- Carries the lower run of a cable chain along the outside of a router's wall, and anchors its fixed end.
- Datum: the chain's two anchor screws, and the wall's outer face.
- The chain is 72 mm wide and 36 mm high, with its centre 42 mm from the wall. It rolls out up to 1,034 mm forward of the anchor; its upper run passes 250 mm higher.
- Anchor: two M5 screws, 30 mm apart across the chain.
- The wall has M5 threads 4, 324, 644 and 964 mm forward of the anchor, 50 mm above the chain's underside.
- Load: chain, cables and hoses, under 5 kg per metre, rolling at up to 10 m/min.
- Water drips and stone dust; people walk past.
- 60 a year.

The chain needs a floor to roll onto and a side to stop it wandering off. One folded channel in 2 mm DC01 does both, laser cut, countersunk, bent twice and powder coated.

The floor is 83 mm wide outside. That leaves 4 mm beside the chain at the wall and 3 mm at the lip, enough to roll freely without snaking. The outer lip is 26 mm high, so it guides the 36 mm chain but leaves it in view and easy to lift out. Square upper corners on the lip would stand out where people walk past, so both are rounded to 10 mm. The wall flange is 66 mm high, because the screws must sit above the chain: their heads clear the top of the lying run by about 8 mm. The loop, though, rises past the three front screws, and an M5 button head would stand 2.75 mm off the flange. That would leave 1.25 mm, while the chain can wander 4 mm, so it could strike the heads. The four wall holes are therefore countersunk to 11.5 mm, and countersunk M5 screws lie flush in them. These heads are 3.1 mm deep and reach through the 2 mm sheet, so the wall's designer is asked to countersink the four threads to 8 mm.

At 1,060 mm long, the tray runs 46 mm behind the anchor. In front it ends 20 mm short of the run's farthest point, which the chain bridges by itself. The anchor screws pass through 5.5 mm holes in the floor and take nuts below.

CAD program (FreeCAD, mm):

```python
"""Y chain tray.

It runs along x, with the wall's outer face at y = 0, its own underside at z = 0 and the chain's at z = 2.
x = 0 is at mid-length: the anchor screws lie at x = 484, and forward is -x.
"""

import math

import FreeCAD as App
import Part
from FreeCAD import Vector

FRONT = Vector(0, -1, 0)
UP = Vector(0, 0, 1)


def row(count, pitch, middle=0):
    return [middle + (k - (count - 1) / 2) * pitch for k in range(count)]


CLEAR = {3: 3.4, 4: 4.5, 5: 5.5, 6: 6.6, 8: 9, 10: 11, 12: 13.5}
CHAIN_SCREW_XS = row(2, 30)
CHAIN_SCREW_Y = 14
TRAY_W, TRAY_H, TRAY_LIP, TRAY_LIP_R, TRAY_T, TRAY_SCREW_Z, TRAY_LANE = 83, 66, 26, 10, 2, 52, 42
Y_CHAIN_ENDS = (1430, 1330)
Y_TRAY_YS = (430, 1490)


def drill(point, way, d, depth):
    return Part.makeCylinder(d / 2, depth, point, way)


def countersink(point, way, d, hole):
    return Part.makeCone(d / 2, hole / 2, (d - hole) / 2, point, way)


def bent(x, width, left, right, t):
    """The section of a folded sheet, a channel open at the top, with an inner bend radius of t."""
    r = 2 * t  # outer bend radius, about the same centre as the inner one

    def line(a, b):
        return Part.LineSegment(Vector(x, *a), Vector(x, *b)).toShape()

    def arc(y, radius, start, end):
        points = []
        for angle in (start, (start + end) / 2, end):
            a = math.radians(angle)
            points.append(Vector(x, y + radius * math.cos(a), r + radius * math.sin(a)))
        return Part.Arc(*points).toShape()

    return Part.Face(Part.Wire([
        line((0, left), (0, r)),
        arc(r, r, 180, 270),
        line((r, 0), (width - r, 0)),
        arc(width - r, r, 270, 360),
        line((width, r), (width, right)),
        line((width, right), (width - t, right)),
        line((width - t, right), (width - t, r)),
        arc(width - r, t, 360, 270),
        line((width - r, t), (r, t)),
        arc(r, t, 270, 180),
        line((t, r), (t, left)),
        line((t, left), (0, left)),
    ]))


def tray_holes(ends):
    return row(4, (ends[1] - ends[0] - 100) / 3, sum(ends) / 2)


ends = Y_TRAY_YS
anchor = Y_CHAIN_ENDS[0] + CHAIN_SCREW_Y

middle = sum(ends) / 2
length = ends[1] - ends[0]
tray = bent(-length / 2, TRAY_W, TRAY_H, TRAY_LIP, TRAY_T).extrude(Vector(length, 0, 0))
corners = [e for e in tray.Edges if abs(e.CenterOfMass.z - TRAY_LIP) < 0.01 and abs(e.Length - TRAY_T) < 0.01]
tray = tray.makeFillet(TRAY_LIP_R, corners)  # the lip's upper corners, where people walk past

screws = [Vector(x - middle, TRAY_T, TRAY_SCREW_Z) for x in tray_holes(ends)]
holes = [countersink(p, FRONT, 11.5, CLEAR[5]) for p in screws]  # the chain's loop rises past these heads; they reach into the wall's threads, which need 8 mm countersinks
holes += [drill(Vector(anchor - middle, TRAY_LANE + y, 0), UP, CLEAR[5], TRAY_T) for y in CHAIN_SCREW_XS]
tray = tray.cut(holes)

result = tray
Part.show(result)
```
